- Needed: 100,000 a year, to close a servo motor's encoder end to IP65 and carry its signal socket. It runs at up to 90 °C.
- Datum: the bracket's gasket face and the shaft axis; z rearward, y up, mm.
- Bracket: pilot 54.6 dia to z 3.25; M3 threads 4.95 deep at (-26, 15.4) and every 90°. The 1.8 gasket between should be squeezed to 1.35.
- Inside: 46 dia board to z 18.55, with leads above it to z 21.45.
- Socket on top: base 18 x 17, centred at x -8.5, z 14.05, underside at y 30.25. Its 1.6 gasket, 16.6 x 15.6 outside, should be squeezed to 1.25. Tapping screws of 2.2 at (x, z) = (-14.2, 8.25) and (-2.8, 19.85). Seven leads pass through, 8.2 wide overall.
- Outside: 60 square except under the socket, z 24.05 at most; 8.5 dia screw heads pass at (±24.75, ±24.75).

Two seals, a screwed-on socket and a hot motor suit one moulding in flame-retardant glass-filled PBT. It opens toward the bracket. One slide forms the socket's recess, window and screw holes.

Bore and outside both lean in by 1.5°, so the wall stays 2.3 mm at the flats, except under the socket's recess. The end is 2 mm thick and clears the leads by 0.6 mm. Hollows in the heavy corners keep them from sinking.

Hard feet set the gasket gaps, whatever the screw torque. Those round the cover screws stand 1.35 mm below the rim, for 25% squeeze. Two in the socket's recess stand 1.25 mm high, for 22%.

The cover screws sit in side pockets 16.35 mm above the bracket, so a stock 20 mm screw enters its thread by 3.65 mm. Relieved corners let the mounting screws and their key pass.

The model, in build123d:

```python
"""Encoder cover. Here z = 0 is its rim, 1.35 mm behind the bracket's gasket face."""

import math
from build123d import *

SIZE = 60  # across the flats
LOBE = 19.5  # half width of a side, between the corner reliefs
RELIEF_R = 6
EDGE_R = 1
DRAFT = 1  # degrees, on the screw pockets, boss, window and hollow
COVER_AT = 57.3
LENGTH = 80
CLEAR = {2: 2.4, 2.5: 2.9, 3: 3.4}  # clearance holes
COVER_GAP = 1.35
GASKET_ROOM = 0.3  # beside a foot
COVER_L = LENGTH - COVER_AT
COVER_INSET, COVER_DRAFT, COVER_CORNER_R, COVER_EDGE_R = 0.3, 1.5, 1.8, 1
COVER_BORE, COVER_END_T, COVER_POCKET_WALL, COVER_CORE_D = 54.8, 2, 1.5, 3.7
COVER_SCREW, COVER_SEAT, COVER_POCKET_R, COVER_POCKET_W = (-26, 15.4), 15, 3.3, 4.4
SOCKET_X, SOCKET_AT, PAD_Y, PAD = -8.5, 70, 29, (16.6, 15.6)
SOCKET_GAP = 1.25
SOCKET_SCREW = (-5.7, 5.8)
SOCKET_WINDOW = (10.4, 4)
TAPPING_PILOT = 1.75
TAPPING_DEEP = 5.3
COVER_FOOT, COVER_FOOT_R, PAD_FOOT = 3, 28.8, 2.2  # how far the feet reach from their screws, and from the axis
SOCKET_BOSS_W, SOCKET_BOSS_Y = 4.2, 23.8
COVER_HOLLOW_XY, COVER_HOLLOW = (-5.6, -5), (3.2, 3.4, 4)  # under the socket's gasket
LOW = (Align.CENTER, Align.CENTER, Align.MIN)
HIGH = (Align.CENTER, Align.CENTER, Align.MAX)


def tan(degrees):
    return math.tan(math.radians(degrees))


def polar(r, degrees):
    return r * math.cos(math.radians(degrees)), r * math.sin(math.radians(degrees))


def turned_by(point, degrees):
    x, y = point
    return polar(math.hypot(x, y), math.degrees(math.atan2(y, x)) + degrees)


def four(point):
    return [turned_by(point, 90 * k) for k in range(4)]


def both(point):
    return [point, (-point[0], -point[1])]


def half_section(points, radius=0, rounded=()):
    """A face of (r, z) points, to revolve about z; the corners listed in rounded get the radius."""
    with BuildSketch(Plane.XZ) as section:
        Polygon(*points, align=None)
        if rounded:
            fillet([v for v in section.vertices() if any(math.dist((v.X, v.Y), points[k]) < 1e-6 for k in rounded)], radius)
    return section.sketch


def drafted(sketch, height, angle):
    """The sketch raised along its normal, with walls that lean in by the angle (out, if it is negative)."""
    solids = []
    for face in sketch.faces():
        base = Plane(origin=face.center(), z_dir=face.normal_at() * math.copysign(1, height))
        prism = Solid.extrude(face, base.z_dir * abs(height))
        solids.append(prism.draft([f for f in prism.faces() if abs(f.normal_at().dot(base.z_dir)) < 0.5], base, angle))
    return solids


def body_outline(inset=0, edge=EDGE_R):
    """The square with four relieved corners that frame, castings and cover share."""
    half, lobe = SIZE / 2 - inset, LOBE - inset
    with BuildSketch() as outline:
        Rectangle(2 * half, 2 * lobe)
        Rectangle(2 * lobe, 2 * half)
        fillet([v for v in outline.vertices() if max(abs(v.X), abs(v.Y)) < half - 1], RELIEF_R + inset)
        fillet([v for v in outline.vertices() if abs(v.X) + abs(v.Y) > half + lobe - 0.01], edge)
    return outline.sketch


def corner_pockets(z, screw, out, aside, radius):
    """Four pockets, open to the outside, whose walls stand off a screw toward the axis (out) and the middle of its side (aside)."""
    x, y = screw
    with BuildSketch(Plane.XY.offset(z)) as pockets:
        for k in range(4):
            with Locations(Rotation(0, 0, 90 * k)):
                with Locations((x + math.copysign(7 - out, x), y + math.copysign(7 - aside, y))):
                    RectangleRounded(14, 14, radius)
    return pockets.sketch


PAD_PLANE = Plane(origin=(SOCKET_X, PAD_Y, SOCKET_AT - COVER_AT), x_dir=(1, 0, 0), z_dir=(0, 1, 0))
COVER_POCKET = (COVER_SCREW, COVER_POCKET_R, COVER_POCKET_W, COVER_POCKET_R)
COVER_CORES = four((-COVER_SCREW[0], COVER_SCREW[1]))  # hollows in the thick corners; the second lies under the socket


def cover_feet(room=0):
    """The corners round the cover's screws, outside the seal."""
    with BuildSketch() as feet:
        add(corner_pockets(0, COVER_SCREW, COVER_FOOT + room, COVER_FOOT + room, 1 + room))
        Circle(COVER_FOOT_R - room, mode=Mode.SUBTRACT)
    return feet.sketch


def pad_feet(room=0):
    """The corners of the socket's recess round its screws."""
    with BuildSketch() as feet:
        with Locations(*both(tuple(v + math.copysign(4 - PAD_FOOT - room, v) for v in SOCKET_SCREW))):
            RectangleRounded(8, 8, 1 + room)
    return feet.sketch


def cover_room():
    """What the cover leaves free inside."""
    deep, wall = COVER_L - COVER_END_T, COVER_POCKET_WALL
    room = [(0, 0), (COVER_BORE / 2, 0), (COVER_BORE / 2 - deep * tan(COVER_DRAFT), deep), (0, deep)]
    boss_x, boss_from = SOCKET_X - SOCKET_SCREW[0], SOCKET_AT - COVER_AT + SOCKET_SCREW[1] - SOCKET_BOSS_W / 2
    with BuildPart() as inside:
        revolve(half_section(room, 1, (2,)), Axis.Z)
        behind_pockets = corner_pockets(COVER_SEAT - wall, COVER_SCREW, COVER_POCKET_R + wall, COVER_POCKET_W + wall, COVER_POCKET_R + wall)
        add(drafted(behind_pockets, COVER_L, -DRAFT), mode=Mode.SUBTRACT)
        with BuildSketch(Plane.XY.offset(boss_from), mode=Mode.PRIVATE) as boss:
            with Locations((boss_x, SOCKET_BOSS_Y + 4)):
                RectangleRounded(SOCKET_BOSS_W, 8, 1)
        add(drafted(boss.sketch, COVER_L, -DRAFT), mode=Mode.SUBTRACT)
        with Locations(*four(COVER_SCREW)):
            Cone(COVER_CORE_D / 2, CLEAR[3] / 2, COVER_SEAT, align=LOW)
        for k, place in enumerate(COVER_CORES):
            depth = SOCKET_AT - COVER_AT - SOCKET_SCREW[1] - 2.2 if k == 1 else deep
            with Locations(place):
                Cone(COVER_CORE_D / 2, COVER_CORE_D / 2 - depth * tan(COVER_DRAFT), depth, align=LOW)
    return inside.part


def cover_openings():
    """The window under the socket, the hollow beside it and the holes for the socket's screws."""
    with BuildPart() as openings:
        with BuildSketch(PAD_PLANE, mode=Mode.PRIVATE) as window:
            RectangleRounded(*SOCKET_WINDOW, 1)
        add(drafted(window.sketch, -8, DRAFT))
        with BuildSketch(PAD_PLANE, mode=Mode.PRIVATE) as hollow:
            with Locations(COVER_HOLLOW_XY):
                RectangleRounded(*COVER_HOLLOW[:2], 1)
        add(drafted(hollow.sketch, -COVER_HOLLOW[2], DRAFT))
        with Locations(PAD_PLANE):
            with Locations(*[(*p, SOCKET_GAP) for p in both(SOCKET_SCREW)]):
                Cylinder(TAPPING_PILOT / 2, TAPPING_DEEP, align=HIGH)
    return openings.part


with BuildPart() as cover:
    add(drafted(body_outline(COVER_INSET, COVER_CORNER_R), COVER_L, COVER_DRAFT))
    fillet(cover.faces().sort_by(Axis.Z)[-1].edges(), COVER_EDGE_R)
    add(drafted(corner_pockets(COVER_SEAT, *COVER_POCKET), COVER_L, -DRAFT), mode=Mode.SUBTRACT)
    with BuildSketch(PAD_PLANE):
        RectangleRounded(*(v + 2 * GASKET_ROOM for v in PAD), 1 + GASKET_ROOM)
    extrude(amount=SOCKET_GAP, mode=Mode.SUBTRACT)
    with BuildSketch(PAD_PLANE):
        RectangleRounded(*(v + 2 * GASKET_ROOM for v in PAD), 1 + GASKET_ROOM)
        add(pad_feet(), mode=Mode.INTERSECT)
    extrude(amount=SOCKET_GAP)
    with BuildSketch():
        add(body_outline(COVER_INSET, COVER_CORNER_R))
        add(cover_feet(), mode=Mode.INTERSECT)
        with Locations(*four(COVER_SCREW)):
            Circle(COVER_CORE_D / 2, mode=Mode.SUBTRACT)
    extrude(amount=-COVER_GAP)
    add(cover_room(), mode=Mode.SUBTRACT)
    add(cover_openings(), mode=Mode.SUBTRACT)

result = cover.part
```
